Through this clear cover the helmsman reads the card of a liquid-filled boat compass, in sun and from -15 to 70 °C; 30,000 a year. It stands on the seam plane over an O-ring groove from radius 25.5 to 28.1 mm, outside a rim of 25.5 mm radius, and a ring with a 28 mm radius bore clamps it from a ledge 2 mm up; the 40 mm card turns on a point 14 mm above the seam, with its edge 11.2 mm up and a crown of 13.1 mm radius about the point, cut flat 0.1 mm below its top, must tilt 25 degrees any way, and may lift by no more than 0.75 mm out of its 1.1 mm deep bearing cup. On top sits a lamp cover with a spherical seat of 27.5 mm radius centred 5 mm above the seam and a central socket 3.1 mm wide and 5.3 mm deep; between seat and socket it is hollow up to 32.7 mm above the seam, and its lamp shines down there, 8.2 mm aft of the axis.

Clear, stiff and weatherproof at this volume means injection-moulded acrylic from a polished tool. The lamp cover's seat sets the outside at 27.5 mm radius, and a 2 mm wall leaves 25.5 inside. At 25 degrees of tilt the card's edge comes to 24.5 mm from the ball's centre, so 1 mm remains.

The flange is 2 mm thick and 28.8 mm in radius. It closes the O-ring groove, bar 0.15 mm of play, and gives the ring something to clamp. The gate sits on its edge, out of sight.

Three small features do the rest. A pin inside ends 0.55 mm above the sphere of the card's crown and 0.65 mm above its flat, well short of the cup's depth, so a wave cannot unseat the card. A 3 mm stud on top, 5 mm high, centres the lamp cover. Under the lamp is a level window, 4 mm across: the bare ball slopes 17 degrees there and would bend the light inward, away from the scale.

The model, in OpenSCAD:

```openscad
// Dome. The seam plane lies at z = 25, and aft is toward -y.

$fn = 96;

WALL = 2;
SEAM_Z = 25;
PLAY = 0.25;
DOME_R = 27.5;
DOME_Z = 30;
FLANGE_R = 28.8;
KEEPER_GAP = 0.55;
STUD_D = 3;
STUD_TOP = 62.5;
WINDOW_D = 4;
WINDOW_Z = 57;
LED_R = 8.2;
POINT_Z = 39;
CROWN_R = 13.1;
FLANGE_Z = SEAM_Z + WALL;

inner = DOME_R - WALL;
stud_h = STUD_TOP - DOME_Z - inner - 1;

function arc_point(radius, angle) =
    [radius * cos(angle), DOME_Z + radius * sin(angle)];

module dome() {
    steps = 48;
    fillet_steps = 12;
    foot_r = DOME_R + 0.05;
    shoulder = arc_point(DOME_R, 2);

    // the wall leans inward a little above the flange
    lean = atan((foot_r - shoulder[0]) / (shoulder[1] - FLANGE_Z));
    fillet_x = foot_r + PLAY / tan((90 + lean) / 2);

    rotate_extrude($fn = 192)
        polygon(concat(
            [for (i = [0 : steps]) arc_point(DOME_R, 2 + 88 * i / steps)],
            [for (i = [0 : steps]) arc_point(inner, 90 - 88 * i / steps)],
            [
                [inner + 0.15, SEAM_Z],
                [FLANGE_R, SEAM_Z],
                [FLANGE_R, FLANGE_Z]
            ],
            // fillet between the flange and the wall
            [for (i = [0 : fillet_steps])
                let (a = 270 - (90 - lean) * i / fillet_steps)
                [fillet_x + PLAY * cos(a), FLANGE_Z + PLAY + PLAY * sin(a)]]
        ));
}

// centres the cap
module stud() {
    translate([0, 0, STUD_TOP - stud_h])
        cylinder(h = stud_h, r1 = STUD_D / 2 + 0.01, r2 = STUD_D / 2 - 0.05);
}

// a level window under the LED, so that its light gets out to the scale
module window() {
    translate([0, -LED_R, WINDOW_Z - WALL])
        cylinder(h = WALL, r1 = WINDOW_D / 2 + 0.1, r2 = WINDOW_D / 2);
}

// keeper pin
module pin() {
    translate([0, 0, POINT_Z + CROWN_R + KEEPER_GAP])
        cylinder(h = 5, r1 = 0.9, r2 = 1.2);
}

union() {
    dome();
    stud();
    window();
    pin();
}
```
